- Two identical pieces close round a 25 mm aluminium tube and hold it square to a slotted beam. Design one piece.
- Datum: the tube's axis where it meets the beam face. The split runs along the beam through this axis.
- Beam: M6 nuts in rows 20 mm either side of the axis. Screw sleeves are steel, 7.5 mm high and 8.5 mm across, with a 12 × 1 mm flange on the beam.
- Cross screws: M6 × 20 with plain nuts, tightened to 2 N m. Heads may be wanted on either side.
- Load at 3 g: 8 N m turning the tube, and as much tipping it.
- The pair stays within the beam's 60 mm width.
- Slackening the cross screws must free the tube to slide and turn.
- Indoors, with oil; 2,400 pieces a year.

Identical halves need one mould, and 2,400 a year pays for it. PA6-GF30 is stiff enough if the screws do not overload it.

Each half has a foot 84 mm long and 13 mm thick, with beam screws 31 mm either side of the tube. A collar 37 mm high steadies the tube against tipping. The halves stop 0.6 mm apart, so the screws close on the tube and not on the faces.

Two cross screws sit 18 mm either side of the axis, 24 mm up. At 2 N m each pulls 1,670 N. With a friction of 0.2 they hold 2 × 0.2 × 3,340 × 0.0125 = 17 N m, twice the load. A bare head then presses the polymer with 1,670 / 44 = 38 MPa. Each hole has a hexagon pocket below a round counterbore, so either half takes nuts or heads.

The foot is cored from the beam's side, with ribs from the tube's seat to the screws. One slide forms the seat, another the cross holes.

The model, in CadQuery:

```python
"""Flange half. The beam's face is z = 0, the tube stands on z; the half lies on +y."""

import math
import cadquery as cq

SIDES = (1, -1)
DRAFT = 1  # degrees, on the moulded pieces
WALL, RIB, SKIRT = 3.5, 3, 2.3  # of the moulded pieces
CORE_R, STEP_R = RIB / 2, 0.6  # inside corners where their walls meet, and at bosses, steps and narrow channels
BOSS_R, SINK_BOSS_R = 5.9, 8.6  # round a screw's shank, and round its counterbore
M6_CLEAR, M6_SINK, M6_POCKET = 6.6, 12, 10.3  # clearance hole, counterbore, nut pocket across flats
SLEEVE_D, SLEEVE_FLANGE = 8.5, (12, 1)  # steel sleeves carry the foot's screws down to the beam
SLOT_AT = 20  # from the middle of each face
TUBE_D = 25
GRIP_D = TUBE_D + 0.04  # every bore that is drawn shut on a tube
FLANGE_L, FLANGE_W, FLANGE_T, FLANGE_R, FLANGE_SCREW_X, FLANGE_SEAT = 84, 60, 13, 11, 31, 7.5
SPLIT = 0.3  # half the gap that the screws close
EAR_L, EAR_T, EAR_H, EAR_R, EAR_BLEND, EAR_CORE, EAR_RELIEF = 54, 24, 34, 10, 7, 1.8, (9, 15, 1.5)
NECK_D, NECK_H, NECK_BLEND = 33, 37, 9
CROSS_X, CROSS_Z, CROSS_SEAT, CROSS_HEX, CROSS_SINK = 18, 24, 6, 4, 12.6


def slope(degrees):
    return math.tan(math.radians(degrees))


def cored(plan, depth, r):
    """A moulded pocket over the top of a plate, with draft; r rounds the edge of its floor, and its upright corners are a little rounder."""
    corner = r + depth * slope(DRAFT) + 0.1
    return (
        plan.faces(">Z")
        .wires()
        .toPending()
        .offset2D(-corner)
        .offset2D(corner)
        .extrude(depth, taper=DRAFT, combine=False)
        .faces(">Z")
        .edges()
        .fillet(r)
    )


def cross_screw_rooms():
    """Hole, hexagon pocket and counterbore of a flange half's two cross screws; the pocket takes a nut or a head."""
    seat = (CROSS_X, CROSS_SEAT, CROSS_Z)
    corners = 1 / math.cos(math.radians(30))  # a hexagon's width over corners, to that across flats
    hole = cq.Workplane("ZX", origin=seat).circle(M6_CLEAR / 2).extrude(SPLIT - CROSS_SEAT)
    pocket = (
        cq.Workplane("ZX", origin=seat)
        .polygon(6, M6_POCKET * corners)
        .workplane(offset=CROSS_HEX)
        .polygon(6, (M6_POCKET + 2 * CROSS_HEX * slope(DRAFT)) * corners)
        .loft(ruled=True)
    )
    sink = (
        cq.Workplane("ZX", origin=(CROSS_X, CROSS_SEAT + CROSS_HEX, CROSS_Z))
        .circle(CROSS_SINK / 2)
        .extrude(FLANGE_W, taper=-DRAFT)
    )
    return hole.union(pocket).union(sink).mirror("YZ", union=True)


def flange_neck():
    """In plan: the collar and its two ears."""
    return (
        cq.Workplane()
        .rect(EAR_L - 6, EAR_T - 6)
        .offset2D(3)
        .extrude(-1)
        .union(cq.Workplane().circle(NECK_D / 2).extrude(-1))
        .edges("|Z")
        .filter(lambda e: abs(math.hypot(e.Center().x, e.Center().y) - NECK_D / 2) < 0.01)
        .fillet(NECK_BLEND)
        .faces(">Z")
        .wires()
        .toPending()
    )


def flange_pockets():
    """A flange half is cored from the beam's side, and ribbed from the seat to its screws"""
    screws, ring = [(s * FLANGE_SCREW_X, SLOT_AT) for s in SIDES], GRIP_D / 2 + RIB
    # room for the sleeves' flanges, which bear on the beam
    pockets = cq.Workplane().pushPoints(screws).circle(SLEEVE_FLANGE[0] / 2 + 0.2).extrude(SLEEVE_FLANGE[1])
    for inset, boss, top, r in (
        (SKIRT, BOSS_R, FLANGE_SEAT - WALL, STEP_R),
        (RIB, SINK_BOSS_R, FLANGE_T - WALL, CORE_R),
        (RIB, SINK_BOSS_R, FLANGE_T - 0.5, STEP_R),
    ):
        if top > FLANGE_T - WALL:  # up into the blend
            level = flange_neck().offset2D(EAR_CORE).extrude(-1, combine=False)
        else:
            level = (
                cq.Workplane()
                .rect(FLANGE_L - 2 * FLANGE_R, FLANGE_W - 2 * FLANGE_R)
                .offset2D(FLANGE_R - inset)
                .extrude(-1)
            )
        level = (
            level.cut(cq.Workplane().box(2 * FLANGE_L, FLANGE_W, 4).translate((0, SPLIT + inset - FLANGE_W / 2, 0)))
            .cut(cq.Workplane().circle(ring + inset - SKIRT).extrude(2, both=True))
            .cut(cq.Workplane().pushPoints(screws).circle(boss).extrude(2, both=True))
        )
        for x, y in (*screws, (0, FLANGE_W)):
            rib = cq.Workplane().box(math.hypot(x, y), inset, 4, centered=(False, True, True))
            level = level.cut(rib.rotate((0, 0, 0), (0, 0, 1), math.degrees(math.atan2(y, x))))
        pockets = pockets.union(cored(level, top, r))
    ears = cq.Workplane().pushPoints([(s * 19.3, 6.3) for s in SIDES]).rect(10.4, 6.2).extrude(-1)  # up into the ears
    return pockets.union(cored(ears, CROSS_Z - CROSS_SINK / 2 - 1, CORE_R))


def ear_reliefs():
    """The ears are cored from the split, round the cross screws"""
    width, height, depth = EAR_RELIEF
    return (
        cq.Workplane("ZX", origin=(0, SPLIT, 0))
        .pushPoints([(CROSS_Z + 1, s * (CROSS_X + 0.6)) for s in SIDES])
        .rect(height - 6, width - 6)
        .offset2D(3)
        .extrude(depth, taper=2 * DRAFT)
    )


shoulders = (
    cq.Workplane("XZ", origin=(0, FLANGE_W, 0))
    .polyline([
        (-EAR_L, 0), (EAR_L, 0), (EAR_L, EAR_H - EAR_R), (EAR_L / 2, EAR_H - EAR_R), (EAR_L / 2 - 0.2, EAR_H),
        (0.2 - EAR_L / 2, EAR_H), (-EAR_L / 2, EAR_H - EAR_R), (-EAR_L, EAR_H - EAR_R),
    ])
    .close()
    .extrude(2 * FLANGE_W)
    .edges("|Y and >Z")
    .fillet(EAR_R - 0.5)
)
neck = flange_neck().extrude(EAR_H - FLANGE_T, taper=DRAFT, combine=False).translate((0, 0, FLANGE_T))
neck_foot = cq.selectors.BoxSelector(
    (-EAR_L / 2 - 1, -NECK_D / 2 - 1, FLANGE_T - 0.1), (EAR_L / 2 + 1, NECK_D / 2 + 1, FLANGE_T + 0.1)
)
collar = cq.Workplane(origin=(0, 0, EAR_H)).circle(NECK_D / 2 - 0.8).extrude(NECK_H - EAR_H, taper=10)
bore = (
    cq.Workplane("XZ")
    .polyline([(0, 0), (GRIP_D / 2, 0), (GRIP_D / 2, NECK_H - 0.6), (GRIP_D / 2 + 0.6, NECK_H), (0, NECK_H)])
    .close()
    .revolve(360, (0, 0, 0), (0, 1, 0))
)
screws = [(s * FLANGE_SCREW_X, SLOT_AT) for s in SIDES]
sleeves = cq.Workplane(origin=(0, 0, FLANGE_SEAT)).pushPoints(screws).circle(SLEEVE_D / 2).extrude(-FLANGE_T)
sinks = cq.Workplane(origin=(0, 0, FLANGE_SEAT)).pushPoints(screws).circle(M6_SINK / 2).extrude(FLANGE_T, taper=-DRAFT)

half = (
    cq.Workplane()
    .rect(FLANGE_L - 2 * FLANGE_R, FLANGE_W - 2 * FLANGE_R)
    .offset2D(FLANGE_R)
    .extrude(FLANGE_T, taper=DRAFT)
    .union(neck)
    .edges(neck_foot)
    .fillet(EAR_BLEND)
    .intersect(shoulders)
    .union(collar)
    .intersect(cq.Workplane(origin=(0, SPLIT, 0)).box(2 * FLANGE_L, FLANGE_W, 3 * NECK_H, centered=(True, False, True)))
    .cut(bore)
    .cut(cross_screw_rooms())
    .cut(sleeves)
    .cut(sinks)
    .cut(flange_pockets())
    .cut(ear_reliefs())
)

result = half
```
